Walls are wanted for the flameproof head of an inspection robot, 40 sets a year. They stand 167 mm high between a floor and a top plate. The datum is the pan axis at their lower face; x runs aft.

- Floor and top enter the walls by 9 mm spigots. Both have M4 screw holes at (−163.5, ±28), (−145, −91, −25 and 17, ±82.5), (52, ±66.8) and (76.5, ±28).
- The tilt axis crosses at x −85, 78 mm up. On each side a bearing carrier with a 70 mm spigot seats 88 mm from the centre plane, on four M4 screws on an 83 mm circle. Together they carry 23 kg.
- The drives inside need 150 mm of width.
- A front plate with a circuit board closes the nose. Its four blind M4 threads lie at ±42 mm, 34 and 138 mm up, and no screw may show in front.
- Camera pods swing past 108 mm from the centre plane.
- 12 bar test; 3 mm of metal behind blind holes.

Floor, top, front and tilt bearings all line up on these walls, so they are one piece, milled from a 6061-T6 block. A welded frame would distort and lose its temper.

The sides are 13 mm thick. The carriers' M4 holes go 9.1 mm deep with their drill points, and an 11 mm wall would leave only 1.9 behind them. At 12 bar, a side wall 183 mm long and 167 high, held along all four edges but clamped at none, sees about ⅓ × 1.2 × (167/13)² = 66 MPa. The bearing hole near its middle doubles that to about 132; 6061-T6 yields at about 240. Nose and back are 11 mm.

The two 70 mm seats are bored in line, so the tilt shaft runs true. Fourteen M4 threads in each rim take the floor and the top. The inner edges have a 0.8 mm chamfer, which leads their O-rings in.

The nose has a 106 × 86 mm opening for the board. The front plate's screws are driven from inside, through four threaded M8 holes in the back wall, which plugs then close.

CAD program (CadQuery, mm):

```python
"""Head housing. The origin is the robot's, on the ground: the pan axis meets the walls' lower face at x 105, z 877."""

import math
import cadquery as cq

TILT_X = 20
TILT_Z = 955
PITCH = {3: 0.5, 4: 0.7, 5: 0.8, 6: 1, 8: 1.25, 10: 1.5}  # ISO 261 coarse
CLEAR = {3: 3.4, 4: 4.5, 5: 5.5, 6: 6.6, 8: 9}  # ISO 273 medium
HUB_SPIGOT = 70
HEAD_SEAM = 877
HEAD_HIGH = 1044
HEAD_EDGE, HEAD_WALL, SIDE_WALL = [(-64, 76), (-52, 88), (131, 88), (187, 56)], 11, 13
HEAD_NOSE, SIDE_Y, HEAD_BACK = HEAD_EDGE[0][0], HEAD_EDGE[1][1], HEAD_EDGE[-1][0]
HEAD_SCREWS = [(x, s * y) for x, y in [(-58.5, 28), *[(x, 82.5) for x in (-40, 14, 80, 122)], (157, 66.8), (181.5, 28)] for s in (1, -1)]
FRONT_MOUTH = (106, 86)
FRONT_BOARD_Z = 963
FRONT_SCREWS = [(s * 42, FRONT_BOARD_Z + t * 52) for s in (1, -1) for t in (1, -1)]  # driven through plugged holes in the back wall
TRUNNION_PCD = 83
PX = (1, 0, 0)
PZ = (0, 0, 1)
NZ = (0, 0, -1)


def both_sides(half):
    """An outline that is symmetric about y = 0, from its half on +y."""
    return half + [(x, -y) for x, y in reversed(half)]


def prism(points):
    """An outline raised over the full height of the head."""
    return cq.Workplane("XY", origin=(0, 0, HEAD_SEAM)).polyline(points).close().extrude(HEAD_HIGH - HEAD_SEAM)


def tapped(places, m, depth, run_on=2):
    """Blind threads, with the tapping drill's run-on and point."""
    core, deep = m - PITCH[m], depth + run_on * PITCH[m]
    tip = core / 2 * math.tan(math.radians(20))
    thread = (
        cq.Workplane("XZ")
        .polyline([(0, 0), (m / 2, 0), (m / 2, -depth), (core / 2, -depth), (core / 2, -deep), (0, -deep - tip)])
        .close()
        .revolve()
        .val()
    )
    return places.eachpoint(lambda loc: thread.moved(loc), True)


# Walls
housing = prism(both_sides(HEAD_EDGE))
housing = housing.edges("|Z").filter(lambda e: -60 < e.Center().x < 0).fillet(6)
housing = housing.edges("|Z").filter(lambda e: e.Center().x > 130).fillet(8)

room = [
    (HEAD_NOSE + HEAD_WALL, 66),
    (HEAD_NOSE + 22, SIDE_Y - SIDE_WALL),
    (130, SIDE_Y - SIDE_WALL),
    (HEAD_BACK - HEAD_WALL, 51),
]
housing = housing.cut(prism(both_sides(room)).edges("|Z").fillet(11))
rims = [edge for face in housing.faces("|Z").vals() for wire in face.innerWires() for edge in wire.Edges()]
housing = housing.newObject(rims).chamfer(0.8)

# Screws in the lower and upper faces
seam = cq.Workplane(cq.Plane((0, 0, HEAD_SEAM), PX, NZ))
top = cq.Workplane(cq.Plane((0, 0, HEAD_HIGH), PX, PZ))
housing = housing.cut(tapped(seam.pushPoints(HEAD_SCREWS), 4, 12.5))
housing = housing.cut(tapped(top.pushPoints(HEAD_SCREWS), 4, 10))

# Tilt hubs
for s in (1, -1):
    side = cq.Plane((TILT_X, s * SIDE_Y, TILT_Z), PX, (0, s, 0))
    r = HUB_SPIGOT / 2
    spigot = (
        cq.Workplane("XZ")
        .polyline([(0, 0), (r + 1, 0), (r, -1), (r, -SIDE_WALL), (0, -SIDE_WALL)])
        .close()
        .revolve()
        .val()
    )
    housing = housing.cut(cq.Workplane(obj=spigot.moved(cq.Location(side))))
    housing = housing.cut(tapped(cq.Workplane(side).polarArray(TRUNNION_PCD / 2, 45, 360, 4), 4, 7.1))

# Front mouth and its screws
mouth = (
    cq.Workplane("YZ", origin=(HEAD_NOSE, 0, FRONT_BOARD_Z))
    .rect(*FRONT_MOUTH)
    .extrude(HEAD_WALL + 1)
    .edges("|X")
    .fillet(8)
)
front_holes = cq.Workplane("YZ", origin=(HEAD_NOSE, 0, 0)).pushPoints(FRONT_SCREWS).circle(CLEAR[4] / 2).extrude(HEAD_WALL)
back_holes = cq.Workplane("YZ", origin=(HEAD_BACK, 0, 0)).pushPoints(FRONT_SCREWS).circle(8 / 2).extrude(-HEAD_WALL)
housing = housing.cut(mouth).cut(front_holes).cut(back_holes)

result = housing
```
